- Roof of the autopilot box on top of a survey drone. It keeps drips out and carries two satellite-navigation units. 60 a year.
- Datum: centre of the box's rim; x rearward, z up, mm.
- Box: 100 x 70 outside, corner radius 5, walls 1.6. Bosses for 2.2 mm thread-forming screws at (−45.5, −18), (0.5, 30.5) and (45.5, ±19); the screws should enter them by 6.
- A mast tower, 14 wide, rises against the side y −35 at x 2.
- Antenna on top at (−31, 14): 32 across, 19 g, with a 6 mm stud 7 long and a nut inside.
- Receiver tray on spacers: M3 screws on a 30 square about (8, 6), reaching 6.4 into the lid.
- Cables with plugs already fitted pass at (−25, −14), (8, 6) and (38, −10), in split grommets for a 12 mm hole in a 2 mm wall.

Bosses, thin roof and locating tongues make this a sintered PA12 part, 8 mm high with a 2 mm roof and 1.6 mm walls.

The roof's thickness is the grommets' groove. Three 12 mm holes let the finished plugs through before the grommets close round the cables. The antenna's stud has a 6.4 mm hole, and its nut fits under the roof.

The tray's screws would strip nylon when the receiver is changed, so four 8.4 mm bosses run the lid's full height and take brass inserts. The lid's own screws sit in 4.8 mm wells with 3.5 mm of nylon under their heads, so 9.5 mm screws enter the box by 6 mm.

Four tongues reach 2 mm into the box and locate the lid with 0.2 mm of play at the long sides. A shallow notch, 14.6 mm wide, clears the mast tower.

CAD program (CadQuery, mm):

```python
"""Avionics lid. The origin is the drone's; the centre of the box's rim is at (28, 0, 298)."""

import cadquery as cq

INSERT_D = 4
BOSS_D = 8.4
TAPPER_CLEAR = 2.5
TAPPER_BOSS = 5.6
STUD_D = 6
WALL = 1.6
LOOM_Y = -10
STACK = (100, 70)
STACK_X = 28
STACK_R = 5
LID_Z = (298, 306)
LID_SCREWS = [(-17.5, -18), (28.5, 30.5), (73.5, 19), (73.5, -19)]
LID_T = 2
LID_WAY = 12
HELIX_AT = (-3, 14)
TIER_AT = (36, 6)
TIER_HOLES = 30
MAST_AT = (30, -42)
TOWER = (14, 18)

LID_H = LID_Z[1] - LID_Z[0]
LOOM_HOLE_AT, COAX_HOLE_AT = (STACK_X + 38, LOOM_Y), (HELIX_AT[0] + 6, -14)
STACK_ROOM = [v - 2 * WALL for v in STACK]


def level(z, x=0, y=0):
    """A horizontal workplane at height z, with its origin at (x, y)."""
    return cq.Workplane("XY", origin=(x, y, z))


room = (
    level(LID_Z[0], STACK_X)
    .rect(*STACK_ROOM)
    .extrude(LID_H - LID_T)
    .edges("|Z")
    .fillet(STACK_R - WALL)
)
mast_slot = (
    level(LID_Z[0], MAST_AT[0], -STACK[1] / 2)
    .rect(TOWER[0] + 0.6, 1)
    .extrude(LID_H)
)

lid = (
    level(LID_Z[0], STACK_X)
    .rect(*STACK)
    .extrude(LID_H)
    .edges("|Z")
    .fillet(STACK_R)
    .faces(">Z")
    .edges()
    .chamfer(1)
    .cut(room)
)

# Bosses, and tongues that locate the lid in the box
lid = (
    lid.copyWorkplane(level(LID_Z[0]))
    .pushPoints(LID_SCREWS)
    .circle((TAPPER_BOSS + 1) / 2)
    .extrude(LID_H - 1)
    .copyWorkplane(level(LID_Z[0], *TIER_AT))
    .rarray(TIER_HOLES, TIER_HOLES, 2, 2)
    .circle(BOSS_D / 2)
    .extrude(LID_H)
    .copyWorkplane(level(LID_Z[0] - 2, STACK_X))
    .rarray(60, STACK_ROOM[1] - 1.9, 2, 2)
    .rect(16, 1.5)
    .extrude(LID_H + 1)
)

lid = (
    lid.copyWorkplane(level(LID_Z[1]))
    .pushPoints(LID_SCREWS)
    .cboreHole(TAPPER_CLEAR, 4.8, LID_H - 3.5)
    .copyWorkplane(level(LID_Z[1], *TIER_AT))
    .rarray(TIER_HOLES, TIER_HOLES, 2, 2)
    .hole(INSERT_D)
    .copyWorkplane(level(LID_Z[1]))
    .pushPoints([HELIX_AT])
    .hole(STUD_D + 0.4)
    .copyWorkplane(level(LID_Z[1]))
    .pushPoints([COAX_HOLE_AT, TIER_AT, LOOM_HOLE_AT])
    .hole(LID_WAY)
    .cut(mast_slot)
)

result = lid
```
